This housing forms the face of one LC plug to IEC 61754-20 and latches it in its port: a 4.47 mm square frame clear for 12.1 mm, a key 3.3 mm wide and 5.65 mm over the frame's base, and ears 4.3 mm wide, 5.05 mm above the axis, catching 8.6 mm behind the nose. The port's sleeve enters a bore in the nose, 3.1 mm across and 3.4 mm deep. Measured from the nose, it stops a sprung barrel (3.0 mm square flange, cone 30° to the axis, 1.9 mm across at 3.15 mm) and snaps over a stiff rear body, whose spigot is 3.27 mm square at 9.3 mm and widens 0.5° a side; its side barbs, 1.9 mm high, reach 1.91 mm from the axis at 10.4 and 2.06 mm at 15.5, and a 0.7 mm rib runs beneath from 12.3 to its shoulder at 16.7. A 4.48 mm clip starts at 14.3 mm, its roof only at 14.9 mm to clear the latch's end, and hoops the tail, a thumb releases the latch with under 10 N, a tug reaches 50 N, and 400,000 V-0 pieces a year come from presses that can't fill half-millimetre walls with high-temperature resins.

The latch must bend for the thumb and still hold 50 N, in a resin that fills thin walls. V-0 polyamide fills them and bends, but a full tug takes it to its limit; injection moulding parted down the middle lets latch and windows draw sideways.

- **Latch:** a strut 3.3 mm wide and about 0.8 mm thick, rising from the key. A pull compresses it: 50 / (3.3 × 0.76) ≈ 20 MPa plus bending, estimated at 50 MPa in all, the yield of damp polyamide. That leaves no margin, and it counts on the port to keep the ears from rising: the pull bears about 1.3 mm above the strut's middle, and with the ears free that would add 50 × 1.3 / (3.3 × 0.76² / 6) ≈ 205 MPa, far past yield.
- **Lever:** it runs back to 14 mm and comes down on the frame when the ears are level with the key.
- **Pocket:** 3.2 mm square at the cone seat, opening 0.5° a side for the core. The walls thin to 0.52 mm, just ahead of a lead-in at the tail.
- **Slit:** 0.8 mm wide from 5.2 mm back, so the walls spread over the barbs. It also takes the rib, so the rear body goes in one way up. The clip then keeps it shut.
- **Lugs:** 5.47 mm across at 12.3 mm, they stop the plug at the port's face.

The model, in FreeCAD:

```python
"""LC housing."""

from math import radians, sqrt, tan

import FreeCAD as App
import Part
from FreeCAD import Vector

DRAFT = 0.5
GATE_FLAT_W, GATE_FLAT = 1.2, 0.15  # sinks a gate's stub below a sliding face
FRAME, FRAME_R = 4.47, 0.4
NOSE_BORE, NOSE_DEPTH = 3.1, 3.4
KEY_W, OVER_KEY, KEY_Z = 3.3, 5.65, 1.2
KEY_TOP = OVER_KEY - FRAME / 2
EAR_W, EAR_TOP, CATCH_Z = 4.3, 5.05, 8.6
LEVER_W = 2.3
LC_FERRULE_OUT = 4.95
TIP_TO_CATCH = 10.4
LC_TIP_Z = CATCH_Z - TIP_TO_CATCH
BAND_Z, BAND_END, BAND_OUT, LUG_OUT, LUG_H = 12.3, 14.2, 0.1, 0.5, 1.0
HOUSING_L = 16.5  # its tail lies inside the clip
RAMP, EAR_Z, EAR_T = (6.5, 4.4), 7.6, 0.85
LEVER_STEP, LEVER_TIP = (7.1, 4.9), (12.8, 6.75)
LATCH_ROOT_Z = 2.4
LATCH_GAP = 0.35
LATCH_WAIST, LEVER_FOOT, HEEL = (4.5, 2.88), (CATCH_Z, 4.05), (14.0, 6.05)  # along its underside
WINDOWS, WINDOW_H = [(8.6, 10.4), (14.3, 15.5)], 2.1  # from z to z; the second pair lies inside the clip
POCKET, POCKET_R, SLIT_W, SLIT_Z = 3.2, 0.6, 0.8, 5.2
HOUSING_GATE_Z = NOSE_DEPTH + GATE_FLAT_W / 3
BARREL_Z = LC_TIP_Z + LC_FERRULE_OUT
BARREL_NOSE_D = 1.9
BARREL_CONE = 30


def slab(width, *outline):
    """A body of even width from the (z, y) corners of its side view."""
    points = [Vector(-width / 2, y, z) for z, y in outline]
    return Part.Face(Part.makePolygon(points + points[:1])).extrude(Vector(width, 0, 0))


def rounded_box(length, width, height, corner, radius):
    """A box with its upright edges rounded."""
    box = Part.makeBox(length, width, height, corner)
    upright = [e for e in box.Edges if abs(e.tangentAt(e.FirstParameter).z) > 0.9]
    return box.makeFillet(radius, upright)


def line(start, end):
    return Part.LineSegment(start, end).toShape()


def arc(start, middle, end):
    return Part.Arc(start, middle, end).toShape()


def tangent_arc(start, tangent, end):
    """An arc that leaves its start along a unit tangent."""
    chord = end - start
    to_middle = tangent + chord * (1 / chord.Length)
    middle = start + to_middle * (chord.Length**2 / 2 / to_middle.dot(chord))
    return arc(start, middle, end)


def barrel_cone(d, length, z=0):
    """A round with a coned nose: the barrel's seat in the housing."""
    rise = (d - BARREL_NOSE_D) / 2 / tan(radians(BARREL_CONE))
    nose = Part.makeCone(BARREL_NOSE_D / 2, d / 2, rise, Vector(0, 0, z))
    return nose.fuse(Part.makeCylinder(d / 2, length - rise, Vector(0, 0, z + rise)))


def nose_bore():
    lean = NOSE_DEPTH * tan(radians(DRAFT))
    return Part.makeCone((NOSE_BORE + lean) / 2, (NOSE_BORE - lean) / 2, NOSE_DEPTH)


def pocket_side(z):
    return POCKET + 2 * (z - BARREL_Z) * tan(radians(DRAFT))


def rounded_square(side, radius, z):
    half = side / 2
    flat = half - radius
    bend = flat + radius * sqrt(0.5)
    corners = [Vector(half, -flat, z), Vector(half, flat, z), Vector(bend, bend, z), Vector(flat, half, z)]
    edges = []
    for i in range(4):
        turn = App.Rotation(Vector(0, 0, 1), 90 * i)
        a, b, c, d = [turn.multVec(p) for p in corners]
        edges += [line(a, b), arc(b, c, d)]
    return Part.Wire(edges)


def square_taper(*sections):
    """The housing's pocket, through sections (z, what is added to the side there)."""
    wires = [rounded_square(pocket_side(z) + more, POCKET_R + more / 2, z) for z, more in sections]
    return Part.makeLoft(wires, True, True)


def barrel_room():
    """Inside the LC housing: cone seat, square pocket with a lead-in, and the slit below that lets the walls spread over the barbs"""
    slit_r = SLIT_W / 2
    slit_end = Part.makeCylinder(slit_r, FRAME / 2, Vector(0, 0, SLIT_Z + slit_r), Vector(0, -1, 0))
    slit = Part.makeBox(
        SLIT_W, FRAME / 2, HOUSING_L - SLIT_Z - slit_r, Vector(-slit_r, -FRAME / 2, SLIT_Z + slit_r)
    ).fuse(slit_end)
    return (
        square_taper((BARREL_Z, 0), (HOUSING_L - 0.3, 0), (HOUSING_L, 0.2))
        .common(barrel_cone(FRAME + 1, HOUSING_L, BARREL_Z))
        .fuse(slit)
    )


top = FRAME / 2
root, catch = (LATCH_ROOT_Z, top + LATCH_GAP), (CATCH_Z, EAR_TOP)
(ramp_z, ramp_y), (tip_z, tip_y), heel_z = RAMP, LEVER_TIP, HEEL[0]
ear_y = ramp_y + (EAR_TOP - ramp_y) * (EAR_Z - ramp_z) / (CATCH_Z - ramp_z)

frame = rounded_box(FRAME, FRAME, HOUSING_L, Vector(-top, -top, 0), FRAME_R)
front = min(frame.Faces, key=lambda f: f.CenterOfMass.z)
frame = frame.makeChamfer(0.2, front.Edges)

# Key, and the latch that springs from it: a strut of even thickness, which bends along its length
outline = [
    (KEY_Z, top),
    (KEY_Z, KEY_TOP - 0.3),
    (KEY_Z + 0.3, KEY_TOP),
    (LATCH_ROOT_Z, KEY_TOP),
    RAMP,
    catch,
    LEVER_FOOT,
    LATCH_WAIST,
    root,
    (LATCH_ROOT_Z - LATCH_GAP / 2, top + LATCH_GAP / 2),
    (LATCH_ROOT_Z, top),
]
p = [Vector(-KEY_W / 2, y, z) for z, y in outline]
latch_edges = [
    line(p[0], p[1]),
    tangent_arc(p[1], Vector(0, 1, 0), p[2]),
    line(p[2], p[3]),
    tangent_arc(p[3], Vector(0, 0, 1), p[4]),
    line(p[4], p[5]),
    line(p[5], p[6]),
    arc(p[6], p[7], p[8]),
    arc(p[8], p[9], p[10]),
    line(p[10], p[0]),
]
latch = Part.Face(Part.Wire(latch_edges)).extrude(Vector(KEY_W, 0, 0))
ears = slab(EAR_W, (EAR_Z, ear_y), catch, (CATCH_Z, EAR_TOP - EAR_T), (EAR_Z + 0.2, EAR_TOP - EAR_T))

# Lever; pressed down to the frame, it brings the ears level with the key
lever = slab(
    LEVER_W,
    RAMP,
    LEVER_STEP,
    (tip_z - 0.3, tip_y - 0.35),
    LEVER_TIP,
    (heel_z - 0.5, tip_y),
    (heel_z, tip_y - 0.2),
    HEEL,
    LEVER_FOOT,
)

# Rear band, and the lugs that stop the plug at the adapter's face
band = rounded_box(
    FRAME + 2 * BAND_OUT, FRAME, BAND_END - BAND_Z, Vector(-top - BAND_OUT, -top, BAND_Z), FRAME_R
)
lugs = rounded_box(
    FRAME + 2 * LUG_OUT, LUG_H, BAND_END - BAND_Z, Vector(-top - LUG_OUT, -top, BAND_Z), 0.2
)

part = (
    frame.fuse(latch)
    .fuse(ears)
    .fuse(lever)
    .fuse(band.fuse(lugs))
    .removeSplitter()
    .cut(nose_bore())
    .cut(barrel_room())
)
for start, end in WINDOWS:
    part = part.cut(
        Part.makeBox(2 * FRAME, WINDOW_H, end - start, Vector(-FRAME, -WINDOW_H / 2, start))
    )
part = part.cut(
    Part.makeBox(
        FRAME,
        2 * GATE_FLAT,
        GATE_FLAT_W,
        Vector(-top, -top - GATE_FLAT, HOUSING_GATE_Z - GATE_FLAT_W / 2),
    )
)

result = part.removeSplitter()
Part.show(result)
```
